A fitter opens the wire clamp of a 7.5 mm wide terminal block with this finger-operated part, under 20 N, and it must stay open unaided after a 60° swing. From its turning centre, x toward the block's middle, z up, the housing gives a slot 5.2 mm wide whose end walls, 10° from upright, stand at x -2.2 and 5.0; cheeks 3.0 mm apart fill x -8.6 to -2.2, z 0 to 2; a copper bar lies at z -8.1, with a crest at (-4.5, -7.3), and a sill fills x 2.65 to 3.9, z -5.95 to -5.1. The clamp spring offers two feet at (-3.8, -6.4), to be lifted to (-4.9, -1.6) against up to 25 N, a housing tooth at (-11.3, -2.95) can hold it shut, a 2 mm test plug must pass at x -15, and 500,000 self-extinguishing pieces are needed a year.

The spring's pull should end in the copper and not in a thin plastic pin. So the pivot floats: two concentric rounds, of 2.1 and 4.9 mm radius, run between the slot's end walls, and a toe stands on the bar. Turned 60°, the toe is about 0.5 mm past the crest and a lug rests on the sill, which keeps the lever open. Shut, a shoulder beside the toe lies under the same sill.

The tip is 23.3 mm from the pivot and 6.8 wide for the finger. The shank is 4.9 wide to run in its slot, and a 2.8 mm keel carries the nose that lifts the spring's feet. A thin sprung finger hangs from the keel and hooks the tooth; its sloping face lets go when the tip is lifted.

It is injection moulded in glass-filled PBT V0, stiff in these thin sections, and parted sideways. Cores from both sides leave a 1.2 mm web in the thick body. A 2.2 mm hole passes the test plug.

The model, in FreeCAD:

```python
"""Lever."""

import math

import FreeCAD as App
import Part
from FreeCAD import Vector

DRAFT = 0.5
PLAY = 0.1
REACH = 12  # openings are drawn this far out of the piece
BAR_TOP = 25.9
PIVOT = (-23.4, 34)
PIVOT_R, BACK_R, TOE_R = 2.1, 4.9, 1  # pivot and back are concentric, and run between the slot's two walls
TOE_LEAD = 0.4  # a chamfer leads the bar under the toe
GRIP_W, SHANK_W, KEEL_W, LEVER_WEB = 6.8, 4.9, 2.8, 1.2
PROBE_X, PROBE_D = -38.4, 2.2
SHANK = [(-23.8, 4.1), (-23.8, 5.35), (-9.8, 5.85, 100), (1, 5.6, 5),
         (5.35, 1.95, BACK_R),  # the back falls away sooner, so that it turns inside the slot
         (4.65, -2.05, 1), (2.45, -4.6, 1), (2.45, -6.1, 0.2), (3.3, -6.1, 0.1),  # this shoulder lies under the sill
         (3.55, -8.1, TOE_R), (1.4, -8.1, 0.8), (1.4, -6.5), (0.6, -6.5, 1), (-0.4, -5.2, 1), (-0.7, -3.3), (-1.2, -2.85, 0.15),  # toe, boss
         (-0.7, -2.05), (-2.3, -0.95, PIVOT_R), (-1.75, 2.15), (-9, 2.15), (-10.3, 3.4), (-13.1, 3.4, 0.4), (-13.1, 1), (-17.9, 2.3)]
KEEL = [(-12.8, 4), (-12.8, 3.45), (-12.2, 3.35, 0.4), (-12.1, -3, 0.3), (-10.95, -4.2, 0.15), (-10.5, -3.55, 0.1),  # sprung catch
        (-11.3, -2.95), (-11.1, 3.35, 0.5), (-10, 3.35, 0.5), (-9.8, 0.2, 0.5), (-3.1, 0.2, 1), (-0.9, -2.9),
        (-0.2, -4.85, 0.5), (-4.1, -7.25, 0.25), (-1.1, -7.85, 5), (2.3, -8), (2.3, -4),  # nose
        (4.55, -0.3), (5.7, 1.05, 0.1), (5.55, 1.75, 0.1), (4, 1.9), (1, 4)]  # this lug lands on the sill
GRIP = [(8, -GRIP_W / 2), (8, GRIP_W / 2), (-22.6, GRIP_W / 2, 1.2), (-23.65, 0, 7), (-22.6, -GRIP_W / 2, 1.2)]  # from above
CHEEK = [(-11.75, 6.3), (-12.9, 4.5), (-16.75, 4.3), (-18.2, 1.8), (-18.2, -9), (8, -9), (8, 6.3)]  # where the grip narrows to the shank
LEVER_CORES = [[(-20.8, 4.6, 0.1), (-17.4, 4.7, 0.25), (-18.35, 3.3, 0.2), (-20.8, 4.05, 0.1)],
               [(0.2, -3.2, 0.1), (2.5, -3.2, 0.3), (1.6, -4.3), (1.6, -5.65, 0.3), (0.5, -5.1, 0.3)],
               [(-0.7, -0.6, 0.5), (-0.2, 4.2, 0.5), (3.5, 1.4, 2), (3.3, -1.8, 0.5), (0.9, -1.8, 0.5)]]


def outline(corners, z=0, inset=0):
    """The lines and arcs through the corners at height z, moved inwards by inset."""
    points = [Vector(c[0], c[1], z) for c in corners]
    following = points[1:] + points[:1]
    side = math.copysign(1, sum(p.cross(q).z for p, q in zip(points, following)))
    bends = []
    for corner, before, point, after in zip(corners, points[-1:] + points[:-1], points, following):
        a = (point - before).normalize()
        b = (after - point).normalize()
        turn = side * a.cross(b).z  # positive where the corner points outwards
        point = point + (b - a) * (inset / turn)
        radius = sum(corner[2:])
        if radius:
            radius -= math.copysign(inset, turn)
            length = radius * math.tan(a.getAngle(b) / 2)
            centre = point + (b - a) * (radius / abs(turn))
            middle = centre + (point - centre).normalize() * radius
            bends.append([point - a * length, middle, point + b * length])
        else:
            bends.append([point])
    curves = []
    for bend, next_bend in zip(bends, bends[1:] + bends[:1]):
        if len(bend) == 3:
            curves.append(Part.ArcOfCircle(*bend))
        curves.append(Part.LineSegment(bend[-1], next_bend[0]))
    return curves


def face(curves):
    return Part.Face(Part.Wire([c.toShape() for c in curves]))


def prism(shape, y0, y1):
    """A side view drawn from y0 to y1, narrowing on the way."""
    start = outline(shape, -y0)
    end = outline(shape, -y1, abs(y1 - y0) * math.tan(math.radians(DRAFT)))
    faces = [face(start), face(end)]
    for c, d in zip(start, end):
        if isinstance(c, Part.LineSegment):
            corners = [c.StartPoint, c.EndPoint, d.EndPoint, d.StartPoint, c.StartPoint]
            faces.append(Part.Face(Part.makePolygon(corners)))
        else:
            line = Part.LineSegment(c.StartPoint, d.StartPoint).toShape()
            faces.append(line.revolve(c.Center, c.Axis, math.degrees(c.LastParameter - c.FirstParameter)))
    solid = Part.makeSolid(Part.makeShell(faces))
    return solid.rotated(Vector(0, 0, 0), Vector(1, 0, 0), 90)


def slab(shape, width):
    """A side view drafted both ways from y = 0."""
    return prism(shape, 0, width / 2).fuse(prism(shape, 0, -width / 2)).removeSplitter()


def probe_hole(depth, r=PROBE_D / 2):
    """For a 2 mm test plug, down from the origin."""
    points = [(0, -depth), (r, -depth), (r + 0.05, -0.25), (r + 0.35, 0.3), (r + 0.5, 2 * REACH), (0, 2 * REACH), (0, -depth)]
    profile = Part.Face(Part.makePolygon([Vector(x, 0, z) for x, z in points]))
    return profile.revolve(Vector(0, 0, 0), Vector(0, 0, 1), 360)


def lever_port():
    return probe_hole(5).translated(Vector(PROBE_X - PIVOT[0], 0, 5.65))


lever = face(outline(GRIP, -REACH)).extrude(Vector(0, 0, 2 * REACH))
lever = lever.common(slab(SHANK, GRIP_W + 1)).removeSplitter()
rim = [e for e in lever.Edges if e.CenterOfMass.z > 5 and abs(e.CenterOfMass.y) > 0.5]
rim = [e for e in rim if abs(e.CenterOfMass.y) > GRIP_W / 2 - PLAY or e.CenterOfMass.x < GRIP[2][0] + 1]
lever = lever.makeFillet(0.3, rim)
lever = lever.cut([prism(CHEEK, side * GRIP_W / 2, side * SHANK_W / 2) for side in (1, -1)]).removeSplitter()
lever = lever.fuse(slab(KEEL, KEEL_W)).removeSplitter()

toe_y, toe_z = TOE_LEAD - SHANK_W / 2, BAR_TOP - PIVOT[1]
lead = Part.Face(Part.makePolygon([
    Vector(-REACH, toe_y + REACH, toe_z - REACH),
    Vector(-REACH, toe_y - REACH, toe_z + REACH),
    Vector(-REACH, toe_y - REACH, toe_z - REACH),
    Vector(-REACH, toe_y + REACH, toe_z - REACH),
])).extrude(Vector(2 * REACH, 0, 0))
lever = lever.cut(lead)

lever = lever.cut([prism(shape, side * GRIP_W / 2, side * LEVER_WEB / 2) for shape in LEVER_CORES for side in (1, -1)])
lever = lever.cut(lever_port()).removeSplitter()

result = lever
Part.show(result)
```
